A 2,000 rpm motor with a 50 mm pulley must turn a shaker's crank at 500 rpm and 1.3 N·m through a Z-section V-belt, 10 x 6 mm, and the crank's pulley is wanted, 600 a year. Heights run from the top of the bearing below it: the inner ring is 30 mm across, a circlip round it stands 1.75 mm high in the 47 mm seat, and the casting outside rises to 5.7 mm; the shaft is 25 mm, with a shoulder at 26 mm and an 8 mm key standing 15.5 mm from the axis, and the belt's middle lies at 17 mm. Two half-disc counterweights, 25.4 mm thick together, lie on top on the side away from the key, with M8 bolts 50 mm from the axis that way and 50 mm to either side, and pull outward with 446 N at 400 rpm.

Four to one from a 50 mm pulley asks for a pitch diameter of 200 mm, so the rim is 205 mm across, with a 38° groove 9 mm deep. I turn it from a solid disc of 6061-T6 aluminium: about 1.5 kg, where steel would be 4.3 kg.

The rim is 18 mm wide and its underside clears the casting by 2.3 mm. The bearing lies deeper, so a 36 mm boss reaches down into its seat and stops 1.25 mm above the circlip. A 29 mm nose goes on to 0.1 mm from the bearing, and faces only the inner ring, which turns with it. Together they make the bore 25.9 mm long, which steadies the pulley against the counterweights' pull above it.

The bore is 24.95 mm, a press fit on the shaft, and the keyway clears the key's top by 0.3 mm. The two M8 threads run through the full 18 mm, since aluminium needs more thread than steel.

CAD program (FreeCAD, mm):

```python
"""Drive pulley. z = 0 is the belt's middle, 17 mm above the top of the bearing; the key lies toward +x."""

from math import radians, tan

import FreeCAD as App
import Part
from FreeCAD import Vector

SEAT_L = 26
KEY_W = 8
BIG_PITCH = 200
SMALL_PITCH = 50
PULLEY_W = 18
GROOVE_ANGLE = {BIG_PITCH: 38, SMALL_PITCH: 34}
BOSS_D, BOSS_L, NOSE_D, NOSE_L = 36, 5, 29, 2.9  # under the drive pulley; the nose faces the inner ring only
GROOVE = 9
PULLEY_BORE = 24.95
KEYWAY = 15.8
WEIGHT_BOLTS = [(-50, -50), (-50, 50)]


def drill(shape, d, places, depth=15):
    for place in places:
        shape = shape.cut(Part.makeCylinder(d / 2, depth, place, Vector(0, 0, -1)))
    return shape


def spin(corners):
    points = [Vector(x, 0, z) for x, z in corners]
    face = Part.Face(Part.makePolygon(points + points[:1]))
    return face.revolve(Vector(0, 0, 0), Vector(0, 0, 1), 360)


def pulley_rim(pitch):
    """The rim with its groove for a Z-section belt, from below."""
    r, floor = pitch / 2 + 2.5, 5 - GROOVE * tan(radians(GROOVE_ANGLE[pitch] / 2))
    return (r, -PULLEY_W / 2), (r, -5), (r - GROOVE, -floor), (r - GROOVE, floor), (r, 5), (r, PULLEY_W / 2)


boss, nose = -PULLEY_W / 2 - BOSS_L, -PULLEY_W / 2 - BOSS_L - NOSE_L
pulley = spin([(PULLEY_BORE / 2, nose), (NOSE_D / 2, nose), (NOSE_D / 2, boss), (BOSS_D / 2, boss), (BOSS_D / 2, -PULLEY_W / 2),
               *pulley_rim(BIG_PITCH), (PULLEY_BORE / 2, PULLEY_W / 2)])
pulley = pulley.cut(Part.makeBox(KEYWAY, KEY_W, 2 * SEAT_L, Vector(0, -KEY_W / 2, -SEAT_L)))
pulley = drill(pulley, 8, [Vector(x, y, PULLEY_W / 2) for x, y in WEIGHT_BOLTS], PULLEY_W)

result = pulley.removeSplitter()
Part.show(result)
```
